Design the rear, floor and front of a tracked carrier's hull. We build 100 a year. Datum: sprocket axis y = 0 (forward positive), ground z = 0, centreline x = 0.

It closes the space between two side walls, 444 mm apart inside. The underside is at z = 100. Sealing covers need a landing at z = 326, meeting bars that run from y = -53 to 802. The tracks' front face slopes from y = 816 at z = 100 to y = 871 at z = 190; stay behind it.

Rear fittings stand 39 mm proud and may not pass y = -160. At z = 243, x = -124.5, -41.5, 41.5 and 124.5, their bodies are 24, 34, 19 and 22 mm; the first two have M3 screws on 28 and 35 mm squares. M8 towing eyes: x = ±192, z = 174, each backed by a 3 mm plate welded to the panel's inside and to the side wall. Front charging socket: 24 mm, x = -40, z = 280, M3 on a 35 mm square.

Floor standoffs, 7.1 mm: (±74, 4), (±74, 150), (±150, 325), (±177, 586), (±177, 630). The battery weighs 9 kg. Mud and rain.

The hull must keep water out, so I want few seams. One 2 mm S235 sheet, laser-cut with all its holes and folded seven times, makes rear panel, floor and nose. Only its two long edges need sealing welds to the sides, and its two ends a short one at each bar, ground flush under the gaskets. The blank is 444 mm wide and just under 1.4 m long, and at 100 a year it needs no tool of its own.

The rear panel stands at y = -112, so the tallest fitting ends at -151. The nose stands at y = 830. A square lower corner there would be 14 mm ahead of the tracks and hit a kerb first, so the floor ends at y = 765 and slopes up to z = 190. At both ends the sheet turns in 28 mm at z = 326, which gives the covers' gaskets a flat landing and stiffens the opening. All bends have a 2.5 mm inside radius. Holes for the fittings' bodies are 0.2 to 0.3 mm over size. It is powder-coated after welding.

CAD program (build123d, mm):

```python
"""Hull belly. Rear panel, floor and nose in one folded sheet."""

from build123d import *

HULL_X, REAR, NOSE, FLOOR, TOP = 225, -112, 830, 100, 326
SHOULDER, HEEL, LEDGE = 31, 40, 28  # chamfers above and below the rear panel; flange at each end of the opening
GLACIS_Y, GLACIS_Z = 765, 190
BELLY_T = 2
SIDE_T = 3
BEND_R = 2.5
INNER_X = HULL_X - SIDE_T
HULL_LINE = [(REAR + SHOULDER + LEDGE, TOP), (REAR + SHOULDER, TOP), (REAR, TOP - SHOULDER), (REAR, FLOOR + HEEL), (REAR + HEEL, FLOOR),
             (GLACIS_Y, FLOOR), (NOSE, GLACIS_Z), (NOSE, TOP), (NOSE - LEDGE, TOP)]
GROMMET_X = 40
GROMMET_Z = 280
PANEL_Z, PANEL_PITCH, EYE_X, EYE_Z, EYE_HOLE, SOCKET_SCREW_HOLE = 243, 83, 192, 174, 8.5, 3.6
DATA_X, ISOLATOR_X, BUTTON_X, STOP_X = ((k - 1.5) * PANEL_PITCH for k in range(4))
SMALL_SCREWS = 28
LARGE_SCREWS = 35
SOCKET_D = 24
ISOLATOR_D = 34
PANEL_HOLES = [(DATA_X, PANEL_Z, SOCKET_D + 0.3), (ISOLATOR_X, PANEL_Z, ISOLATOR_D + 0.3), (BUTTON_X, PANEL_Z, 19.2), (STOP_X, PANEL_Z, 22.3),
               (-EYE_X, EYE_Z, EYE_HOLE), (EYE_X, EYE_Z, EYE_HOLE)]
CHARGE_AT = (-GROMMET_X, GROMMET_Z)  # in the nose, next to the battery
DATA_SCREWS, ISOLATOR_SCREWS, CHARGE_SCREWS = ([(x + i * span / 2, z + j * span / 2) for i in (-1, 1) for j in (-1, 1)]
                                               for x, z, span in ((DATA_X, PANEL_Z, SMALL_SCREWS), (ISOLATOR_X, PANEL_Z, LARGE_SCREWS), (*CHARGE_AT, LARGE_SCREWS)))
PANEL_SCREWS = DATA_SCREWS + ISOLATOR_SCREWS
NOSE_HOLES = [(*CHARGE_AT, SOCKET_D + 0.3)] + [(x, z, SOCKET_SCREW_HOLE) for x, z in CHARGE_SCREWS]
STANDOFF_D = 7.1
BATTERY_Y = 608
STRAP_SCREWS = [(i * 177, j * 22) for i in (-1, 1) for j in (-1, 1)]
PLATE_SCREWS = [(i * x, y) for x, y in ((74, 4), (74, 150), (150, 325)) for i in (-1, 1)]
FLOOR_STANDOFFS = PLATE_SCREWS + [(x, BATTERY_Y + y) for x, y in STRAP_SCREWS]


def inset(line, by):
    """An open polyline moved to its left."""
    ways = [(Vector(*b) - Vector(*a)).normalized() for a, b in zip(line, line[1:])]
    normals = [Vector(-w.Y, w.X) for w in (ways[0], *ways, ways[-1])]
    return [tuple(Vector(*p) + (m + n) * by / (1 + m.dot(n)))[:2] for p, m, n in zip(line, normals, normals[1:])]


def bent(line, t):
    """The section of sheet t thick, bent along a centre line."""
    with BuildSketch(mode=Mode.PRIVATE) as section:
        with BuildLine():
            FilletPolyline(*line, radius=BEND_R + t / 2)
        trace(line_width=t)
    return section.sketch


def holes(spots):
    """Round faces at (x, y, diameter)."""
    return [Face(Wire.make_circle(d / 2, Plane((x, y, 0)))) for x, y, d in spots]


BELLY_LINE = inset(HULL_LINE, BELLY_T / 2)

with BuildPart() as belly:
    with BuildSketch(Plane.YZ):
        add(bent(BELLY_LINE, BELLY_T))
    extrude(amount=INNER_X, both=True)
    with BuildSketch(Plane.XZ.offset(-REAR)):
        add(holes(PANEL_HOLES + [(x, z, SOCKET_SCREW_HOLE) for x, z in PANEL_SCREWS]))
    extrude(amount=-BELLY_T, mode=Mode.SUBTRACT)
    with BuildSketch(Plane.XZ.offset(-NOSE)):
        add(holes(NOSE_HOLES))
    extrude(amount=BELLY_T, mode=Mode.SUBTRACT)
    with BuildSketch(Plane.XY.offset(FLOOR)):
        add(holes((x, y, STANDOFF_D) for x, y in FLOOR_STANDOFFS))
    extrude(amount=BELLY_T, mode=Mode.SUBTRACT)

result = belly.part
```
